Two axes of a dispensing machine, one level and one upright, each need a bracket that holds a servo motor in line with its ball screw: 240 a year. The motor has a 60 mm square flange, a spigot of 50 mm that stands out 3 mm, and four M5 screws on a 70 mm circle, which reach 9 mm past the flange. A coupling of 30 mm diameter turns on the motor's shaft and reaches up to 2 mm into the far side of the bracket's room, which is 16 mm deep from the motor's face. The base that carries the bracket lies 32 mm from the axis; through it come M5 screws 12 mm to each side, 11 mm from the motor's face, and 4 mm dowels 18 mm to each side, 5 mm from it. Rails stand 34 mm to each side of the axis. Peak torque is 3.8 N m.

Torque and weight are small; what counts is that the motor comes back in line after a repair. The spigot centres it in a recess of 50 mm, 3.5 mm deep, and two dowels place the bracket on its base.

The dowels are pressed into the base, so their holes here are 0.02 mm larger and the bracket lifts off. Screws hold it down in M5 threads 11.5 mm deep.

It is a 64 mm square of 6061-T6, 16 mm thick, milled and left bare: an anodised coat of 0.01 mm would take about half of the 0.02 mm that the dowels need. The square carries the whole flange and leaves 2 mm to the rails. A 34 mm hole lets the coupling turn with 2 mm all round, and the foot threads' drilled ends stop about 3.5 mm short of it. The motor's screws go into threads cut right through the plate, so no nuts are needed behind it.

CAD program (OpenSCAD, mm):

```openscad
// Motor mount.

$fn = 96;
eps = 0.01;

THREAD_D = 5;
THREAD_PITCH = 0.8;
THREAD_CORE = 4.2;
LEAD_IN = 0.5;
DOWEL_D = 4;
DOWEL_L = 16;
SLIP = 0.02;  // a dowel is pressed into one piece, and its hole in the other is SLIP larger
AXIS_H = 32;
FOOT_SCREWS = [-12, 12];
MOUNT_W = 64;
MOUNT_T = 16;
MOUNT_SCREW = 11;
MOUNT_HOLE = 34;
MOTOR_PILOT = 50;
MOTOR_SCREWS = 35 * sqrt(0.5) * [-1, 1];
MOUNT_DOWELS = [[-18, -5], [18, -5]];


// A hole down from the top face.
module drill(d, depth) {
    translate([0, 0, -depth])
        cylinder(d = d, h = depth + eps);
}

// Places its children on the front face, with their z out of it.
module on_front(x, z) {
    translate([x, -AXIS_H, z])
        rotate([90, 0, 0])
            children();
}

// A blind thread, drilled three pitches deeper.
module tap(depth) {
    drill(THREAD_D, depth);
    drill(THREAD_CORE, depth + 3 * THREAD_PITCH);
}

// A recess with a 90 degree lead-in.
module seat(d, depth) {
    drill(d, depth);
    translate([0, 0, -LEAD_IN])
        cylinder(d1 = d, d2 = d + 2 * (LEAD_IN + eps), h = LEAD_IN + eps);
}

difference() {
    translate([-MOUNT_W / 2, -MOUNT_W / 2, -MOUNT_T])
        cube([MOUNT_W, MOUNT_W, MOUNT_T]);

    drill(MOUNT_HOLE, MOUNT_T + eps);
    seat(MOTOR_PILOT, 3.5);

    for (x = MOTOR_SCREWS, y = MOTOR_SCREWS)
        translate([x, y, 0])
            drill(5, MOUNT_T + eps);

    for (x = FOOT_SCREWS)
        on_front(x, -MOUNT_SCREW)
            tap(11.5);

    for (p = MOUNT_DOWELS)
        on_front(p[0], p[1])
            drill(DOWEL_D + SLIP, DOWEL_L / 2 + 1);
}
```
